Downward cameras on a delivery drone sit in a bar ahead of the belly, where the parcel cannot block their view. This bracket joins bar to belly and closes the bar's open top. One per aircraft, 100 a year.

Datum: the belly's underside on the centreline, level with a 9 mm cable hole at x 23. y is forward, z down.
- Belly screws: M3, from below, at (±10, 7) and (±10, -6).
- Camera housing: rim 146 x 28 mm, corners of 11 mm, centred at y 68, z 25. Screws of 2.2 mm enter from above at x ±68.
- A six-wire cable must run from housing to cable hole, out of the weather.
- The parcel's front stands at y -15, its top at z 11.
- The loaded bar weighs less than 100 g. Allow 10 g in a hard landing.
- Two of the cameras measure distance together, so the bar must not twist.

Two spread struts resist twisting of the bar far better than one in the middle, and a hollow strut hides the cable. Struts, belly pad and housing lid are printed as one piece in PA12. A mould would need long slanting cores, too much for 100 a year.

The pad is 70 x 24 x 4 mm and stays above the parcel's top. The lid is 3 mm thick and follows the housing's rim. Each strut is 17 x 11 mm with a 6.5 mm bore, and 9 mm holes at both ends let the cable turn. Bores of 6.5 mm below the pad give the M3 heads and the driver a way past the struts.

In a hard landing 0.1 kg at 10 g gives 10 N. At 68 mm that is 0.34 N m for each strut, about 1.2 MPa on a section modulus of 294 mm3. The struts are thus sized by the cable and by stiffness, not by strength.

The model, in build123d:

```python
"""Camera bracket. A pad under the chin, two hollow struts and the lid of the camera bar.

Here y points aft and z up; the brief's datum is at (0, -187, -23).
"""

from build123d import *

M3_CLEAR = 3.4
ST22_CLEAR = 2.5
CHIN_SCREWS = [(10, -194), (10, -181)]
CHIN_CABLE = (23, -187)
CHIN_CABLE_D = 9
BELLY_DEPTH = 23
DIMPLE_D = 3.5
DIMPLE_DEPTH = 0.6
BAR_Y, BAR_Z, BAR, BAR_CORNER = -255, -48, (146, 28, 24), 11
STRUT, STRUT_BORE, STRUT_FOOT_X, BAR_LID_T, CHIN_PAD_T = (17, 11), 6.5, 51, 3, 4
BAR_SCREW_X = 68
CUT, KEEP = Mode.SUBTRACT, Mode.INTERSECT
UP = (0, 0, 1)
DOWN = (0, 0, -1)
SIDES = (1, -1)


def seat(at, way=UP):
    """A place whose z axis points along way."""
    return Location(Plane(at, z_dir=way))


def both(points, *rest):
    """The points and their mirror images in x."""
    return [(side * p[0], *p[1:], *rest) for side in SIDES for p in points]


def block(x, y, z, mode=Mode.ADD):
    """A box feature; each size is a range, or a width about zero."""
    spans = [sorted(s) if isinstance(s, (tuple, list)) else (-s / 2, s / 2) for s in (x, y, z)]
    with Locations(tuple((a + b) / 2 for a, b in spans)):
        Box(*(b - a for a, b in spans), mode=mode)


def posts(points, way, diameter, length, mode=Mode.ADD):
    """Round bosses that start at the points."""
    with Locations(*[seat(p, way) for p in points]):
        Cylinder(diameter / 2, length, align=(Align.CENTER, Align.CENTER, Align.MIN), mode=mode)


def holes(points, way, diameter, depth, lead=0):
    """Holes that start at the points, with a lead-in chamfer if asked."""
    posts(points, way, diameter, depth, CUT)
    if lead:
        with Locations(*[seat(p, way) for p in points]):
            Cone(diameter / 2 + lead, diameter / 2 - lead, 2 * lead, align=(Align.CENTER, Align.CENTER, Align.MIN), mode=CUT)


def strut_ends(side):
    return Vector(side * CHIN_CABLE[0], CHIN_CABLE[1], -BELLY_DEPTH - 4), Vector(side * STRUT_FOOT_X, BAR_Y + 2, BAR_Z + 2)


with BuildPart() as bracket:
    with BuildSketch(Plane.XY.offset(BAR_Z)):
        with Locations((0, BAR_Y)):
            RectangleRounded(BAR[0], BAR[1], BAR_CORNER)
    extrude(amount=BAR_LID_T)
    fillet(bracket.edges().group_by(Axis.Z)[-1], 2)
    with BuildSketch(Plane.XY.offset(-BELLY_DEPTH)):
        with Locations((0, CHIN_CABLE[1])):
            RectangleRounded(2 * CHIN_CABLE[0] + 24, 24, 5)
    extrude(amount=-CHIN_PAD_T)
    for side in SIDES:
        top, foot = strut_ends(side)
        way = (foot - top).normalized()
        with BuildSketch(Plane(top - way * 7, x_dir=way.cross(Vector(UP)), z_dir=way)):
            RectangleRounded(*STRUT, 3)
        extrude(amount=(foot - top).length + 13)
    block(2 * BAR[0], (BAR_Y - BAR[1], 0), (BAR_Z, -BELLY_DEPTH), KEEP)
    for side in SIDES:
        top, foot = strut_ends(side)
        holes([top], foot - top, STRUT_BORE, (foot - top).length)
        face = (foot - top).cross(Vector(UP)).cross(foot - top).normalized()
        holes([top + (foot - top) * 0.65 + face * (STRUT[1] / 2 - DIMPLE_DEPTH)], face, DIMPLE_D, 2)
        holes([top - Vector(0, 0, 2)], UP, CHIN_CABLE_D, 8)
        holes([foot + Vector(0, 0, 2)], DOWN, CHIN_CABLE_D, 8)
    holes(both(CHIN_SCREWS, -BELLY_DEPTH), DOWN, M3_CLEAR, CHIN_PAD_T)
    holes(both(CHIN_SCREWS, -BELLY_DEPTH - CHIN_PAD_T), DOWN, 6.5, 10)
    holes(both([(BAR_SCREW_X, BAR_Y, BAR_Z)]), UP, ST22_CLEAR, BAR_LID_T)

result = bracket.part
```
